The pan and the tilt of a camera head are each driven by a small stepper through a worm. The head must stay put when the power is off, with no brake.

Distances run from the middle of the mesh toward the motor.
- Wheel: bronze, 60 teeth, module 1, cut for a one-start worm of 14 pitch diameter; centre distance 37.1.
- Bearings: 10 × 19 × 5, at -23 to -18 and +23 to +28. Everything goes in from the far end through a 19 mm bore.
- Motor: face at +32; shaft 5 mm, reaching back to +8, with a flat from +8 to +23. A hole in the housing gives a key access at +19.5.
- At the wheel: 6 N m, 9 peak, both ways. Up to 600 rpm here.
- Grease, -25 to +50 °C. 240 a year.

Holding comes from the lead angle: one start of 3.15 lead on 14 mm is 4.1°, so the wheel can't drive the worm while friction stays above about 0.07.

At 9 N m the thread pushes with 9 / 0.030 = 300 N. Bending at the 11.6 mm root stays below about 20 MPa, so wear decides the material: 16MnCr5, turned and threaded, case-hardened on the thread only, with polished flanks to spare the bronze.

The thread is 16 across and about 24 long, and slides in through the 19 mm bore. Both journals are ground to 10.005 for a light press, each against a shoulder that takes the thrust.

The motor's shaft goes straight into a 5.02 bore, which saves a coupling and its length. It has 20 mm of grip. An M3 set screw at +19.5 bears on the shaft's flat, under the access hole.

CAD program (build123d, mm):

```python
"""Worm."""

import math
from functools import cache
from build123d import *

WORM_D = 14
WORM_LEAD = 3.15
WORM_SET_Y = 19.5


def frame(origin, z, x=(1, 0, 0)):
    return Plane(origin, x_dir=x, z_dir=z).location


def contour(profile):
    """Radius and height along a turned profile of (diameter, z); a third number chamfers that corner."""
    points, out = [Vector(p[0] / 2, p[1]) for p in profile], []
    for i, (p, here) in enumerate(zip(profile, points)):
        near = (points[i - 1], points[(i + 1) % len(points)])
        out += [here + (v - here).normalized() * p[2] for v in near] if len(p) > 2 else [here]
    return [(v.X, v.Y) for v in out]


def turn(profile, mode=Mode.ADD):
    with BuildSketch(Plane.XZ) as section:
        Polygon(*contour(profile), align=None)
    revolve(section.sketch, Axis.Z, mode=mode)


def rod(places, d, z0, z1, mode=Mode.ADD):
    with Locations(*[p * Pos(0, 0, (z0 + z1) / 2) for p in places]):
        Cylinder(d / 2, z1 - z0, mode=mode)


def drill(places, d, depth, start=0):
    rod(places, d, -depth, -start, Mode.SUBTRACT)


HERE = [Location()]
WORM_HALF, WORM_ROOT, WORM_GAP = 12, WORM_D - 2.4, 0.7  # gap: the groove's width at its root
WORM = [(0, -23), (10.005, -23, 0.4), (10.005, -18), (11.4, -18), (11.4, -WORM_HALF - 1), (WORM_D + 2, -WORM_HALF + 1.3), (WORM_D + 2, WORM_HALF - 1.3), (11.4, WORM_HALF + 1),
        (11.4, 16), (12.6, 16), (12.6, 23), (10.005, 23), (10.005, 28, 0.4), (5.02, 28, 0.4), (5.02, 7), (0, 7)]


@cache
def make_worm():
    flank = 1.3 * 2 * math.tan(math.radians(20))
    start = -5.5 * WORM_LEAD
    with BuildPart() as groove:
        with BuildLine():
            Helix(WORM_LEAD, WORM_LEAD, WORM_D / 2, center=(0, 0, start))
        with BuildSketch(Plane.XZ):
            Polygon((WORM_ROOT / 2, start - WORM_GAP / 2), (WORM_ROOT / 2 + 2.6, start - WORM_GAP / 2 - flank), (WORM_ROOT / 2 + 2.6, start + WORM_GAP / 2 + flank), (WORM_ROOT / 2, start + WORM_GAP / 2), align=None)
        sweep(is_frenet=True)
    with BuildPart() as worm:
        turn([(0, -WORM_HALF - 1), *WORM[4:8], (0, WORM_HALF + 1)])
        for i in range(1, 10):
            add(Pos(0, 0, i * WORM_LEAD) * groove.part, mode=Mode.SUBTRACT)
        turn([*WORM[:5], (0, -WORM_HALF - 1)])
        turn([*WORM[7:14], (WORM[13][0], WORM_HALF + 1)])
        rod(HERE, *WORM[14], WORM_HALF + 1, Mode.SUBTRACT)
        drill([frame((0, -7, WORM_SET_Y), (0, -1, 0))], 3, 7)
    return worm.part


result = make_worm()
```
